The air controls of a hand-guided gripper need a carrier across the back of its frame, facing the operator. The frame is 314 mm wide over its sides, each of which has M5 threads at two heights, 80 mm apart and 6 mm ahead of the frame's rear face. Seven valves stand in one row 290 mm long, centred 125 mm above the lower threads and up to 44 mm tall; a supply block, stop valve and regulator up to 40 mm tall stand in a second row centred 4 mm below those threads, and tubes up to 8 mm loop between the rows. All are held by M4 screws with lock nuts 5 mm high behind; loads are hand forces on a lever and buttons, and 12 are built a year.

One folded channel holds everything, so the controls can be mounted on the bench and go on as a unit. I use 3 mm 5052 aluminium: it folds without cracking at a 4 mm inside radius and adds little to a tool that is moved by hand.

The web is 322 mm wide outside and 200 mm high. That takes both rows and leaves about 87 mm between them for the tube loops. The two flanges are 40 mm deep overall and reach round the frame's sides to the M5 threads. The web then stands 19 mm behind the frame, which leaves room for lock nuts and screw ends.

Twenty 4.5 mm holes take the M4 screws and are cut with the outline. The four flange holes are 6.5 mm for M5 screws, so 0.75 mm of play each way takes up the errors of a welded frame in height and depth. It does not help in width: a channel 314 mm wide inside, exactly as wide as the frame, would leave nothing for paint or weld errors, and would jam on a frame that is at all too wide. So the inside is 316 mm wide; shim rings for M5, chosen to suit each welded frame, fill whatever gap is left at the screws, 1 mm a side on a frame of 314 mm.

The model, in build123d:

```python
"""Valve plate. A channel across the back of the frame; its web's inner face is y = 0.

Its lower edge is z = 0, 30 mm below the frame's lower threads.
The places among the constants count from a point 380 mm ahead of the frame's rear face and 230 mm below those threads.
"""

from build123d import *

CLEAR = {4: 4.5, 5: 5.5, 6: 6.6, 8: 9, 10: 11, 12: 13.5}  # ISO 273 medium
TUBE_W = 60
TUBE_D = 40  # depth of the uprights
UPRIGHT_X = 124
UPRIGHT_Y = 360
FRAME_OUT = UPRIGHT_X + TUBE_W / 2
FRAME_REAR = UPRIGHT_Y + TUBE_D / 2
SIDE_T = 3
SIDE_OUT = FRAME_OUT + SIDE_T
POST_D = 12
POST_Y = FRAME_REAR - POST_D / 2
PANEL_Y, PANEL_T, PANEL_LOW, PANEL_H, PANEL_FLANGE = 399, 3, 200, 200, 40
PANEL_R, PANEL_SCREW_HOLE, PANEL_SCREW_ROWS = 4, 6.5, (230, 310)
PANEL_PLAY = 1  # on each side of the frame, for paint and weld errors; shim rings fill it at the screws
VALVE_X = {"grip": 10, "tilt": 100}
VALVE_Z = 355
VALVE_SCREWS = ((-22, 11), (22, 11))
LOGIC_X = -140
LOGIC_PITCH = 23
LOGIC_SCREWS = ((0, -15), (0, 15))
LOGIC_PORTS = {"release": {"left": (1, 5), "right": (1, 25), "out": (-1, 5), "twin": (-1, 15)},
               "interlock": {"in": (-1, 25), "pilot": (1, 15), "out": (-1, 5)},
               "delay": {"in": (-1, 25), "out": (1, 25)},
               "signal": {"in": (1, 5), "pilot": (-1, 15), "out": (-1, 25), "twin": (1, 15)},
               "shuttle": {"button": (1, 5), "signal": (-1, 5), "out": (1, 25)}}
SUPPLY_X = -89
SUPPLY_Z = 226
SUPPLY_SCREWS = ((-33, -13), (33, -13))
REGULATOR_X = 131
STOP_X = 55
UNIT_SCREWS = ((-12, -14), (12, -14))
SINK = (Align.CENTER, Align.CENTER, Align.MAX)
UP = (0, 0, 1)
REAR = (0, 1, 0)
RIGHT = (1, 0, 0)
LEFT = (-1, 0, 0)


def at(x, y, z, way=UP, across=None):
    """A place whose z points that way. Its x points across: if left out, to the right, or to the rear where z points sideways."""
    return Plane((x, y, z), x_dir=across or (REAR if way in (RIGHT, LEFT) else RIGHT), z_dir=way).location


def hole(d, depth, lead=0):
    Cylinder(d / 2, depth, align=SINK, mode=Mode.SUBTRACT)
    if lead:
        Cone(d / 2, d / 2 + lead, lead, align=SINK, mode=Mode.SUBTRACT)


def outline(*corners):
    """A polygon; a third number rounds that corner."""
    with BuildSketch() as flat:
        Polygon(*[c[:2] for c in corners], align=None)
        for x, y, radius in (c for c in corners if len(c) == 3):
            fillet(flat.vertices().sort_by_distance((x, y, 0))[0], radius)
    return flat.sketch


LOGIC_AT = {name: LOGIC_X + k * LOGIC_PITCH for k, name in enumerate(LOGIC_PORTS)}
PANEL_HOLES = ([(VALVE_X[name] + x, VALVE_Z + z) for name in VALVE_X for x, z in VALVE_SCREWS] + [(SUPPLY_X + x, SUPPLY_Z + z) for x, z in SUPPLY_SCREWS]
               + [(unit + x, SUPPLY_Z + z) for unit in (REGULATOR_X, STOP_X) for x, z in UNIT_SCREWS] + [(unit + x, VALVE_Z + z) for unit in LOGIC_AT.values() for x, z in LOGIC_SCREWS])

inner = SIDE_OUT + PANEL_PLAY
half, low = inner + PANEL_T, PANEL_T - PANEL_FLANGE
with BuildPart() as plate:
    extrude(outline((half, low), (half, PANEL_T, PANEL_R + PANEL_T), (-half, PANEL_T, PANEL_R + PANEL_T), (-half, low),
                    (-inner, low), (-inner, 0, PANEL_R), (inner, 0, PANEL_R), (inner, low)), amount=PANEL_H, dir=UP)
    with Locations(*[at(x, PANEL_T, z - PANEL_LOW, REAR) for x, z in PANEL_HOLES]):
        hole(CLEAR[4], PANEL_T)
    with Locations(*[at(half, POST_Y - PANEL_Y, z - PANEL_LOW, RIGHT) for z in PANEL_SCREW_ROWS]):
        hole(PANEL_SCREW_HOLE, 2 * half)

result = plate.part
```
